A shin cuff's bracket has to stand off from the drive plate of an exoskeleton's knee, because a sliding strut runs between them. Two piers per leg carry it, one on each side of the strut.

Datum: the plate's inner face and its middle line. The plate is 76 wide and can be tapped through its floor, which is 8 to 9 mm thick. The strut's guide is 48 wide, and the strut's face stands 24 off the plate and must slide free. The bracket lies across both piers on M6 screws in slots. It must sit square to the leg or tilted 14° either way, to suit the shape of the calf. Along the leg you have 60.

At peak knee torque the cuff pushes fore and aft with 900 N, up to 92 beyond the piers' tops. Number needed: 200 a year.

Between the guide's edge at 24 and the plate's edge at 38 there are 14 mm. The pier is 12.5 wide and stands with its middle at 31.5, which leaves 1.25 to the guide. Its height of 24.5 holds the bracket 0.5 clear of the strut.

The cuff's 900 N at 92 + 24.5 mm from the plate makes 105 Nm, which the pair takes as 1.7 kN of push and pull over 63 mm. 6061-T6 is ample for that. The block is milled from bar in two set-ups.

Two M4 screws, 36 apart, hold it to the plate, with their heads sunk 6.5 so the bracket lies flat over them. Between them are two M6 threads, 14 deep and 15.7 apart. Using the upper one on one pier and the lower one on the other tilts the bracket by atan(15.7 / 63) = 14°. Using the same one on both keeps it square. The 48 mm length leaves about 3 mm of metal between thread and counterbore.

CAD program (build123d, mm):

```python
"""Cuff pier. Two of these stand on the knee's drive plate, and the shin bracket spans the guide and its strut between them.
Origin in the middle of the pier's foot, on the plate's inner face and 31.5 from its middle line; Y runs along the leg, Z points inward."""

from math import radians, tan
from build123d import *

PITCH = {2.5: 0.45, 3: 0.5, 4: 0.7, 5: 0.8, 6: 1}
CLEARANCE = {2.5: 2.7, 3: 3.4, 4: 4.5, 5: 5.5, 6: 6.6}
COUNTERBORE = {4: 8, 5: 9.5, 6: 11}
PIER, PIER_X, PIER_PITCH, PIER_SINK, PIER_THREAD, CUFF_TILT = (12.5, 48, 24.5), 31.5, 36, 6.5, 14, 14  # the piers' holes set the cuff along the shank, or tilted either way
DOWN = (Align.CENTER, Align.CENTER, Align.MAX)


def top(z, points=((0, 0),)):
    """Places on a face that looks up."""
    return [Location((x, y, z)) for x, y in points]


def drill(places, d, depth):
    with Locations(*places):
        Cylinder(d / 2, depth, align=DOWN, mode=Mode.SUBTRACT)


def tap_blind(places, d, depth):
    drill(places, d - PITCH[d], depth + 2 * PITCH[d])
    drill(places, d, depth)


def counterbore(places, d, sink, depth):
    drill(places, CLEARANCE[d], depth)
    drill(places, COUNTERBORE[d], sink)


PIER_HOLES, CUFF_HOLES = ([(0, -y), (0, y)] for y in (PIER_PITCH / 2, PIER_X * tan(radians(CUFF_TILT))))

with BuildPart() as pier:
    with BuildSketch():
        RectangleRounded(*PIER[:2], 3)
    extrude(amount=PIER[2])
    counterbore(top(PIER[2], PIER_HOLES), 4, PIER_SINK, PIER[2])
    tap_blind(top(PIER[2], CUFF_HOLES), 6, PIER_THREAD)

result = pier.part
```
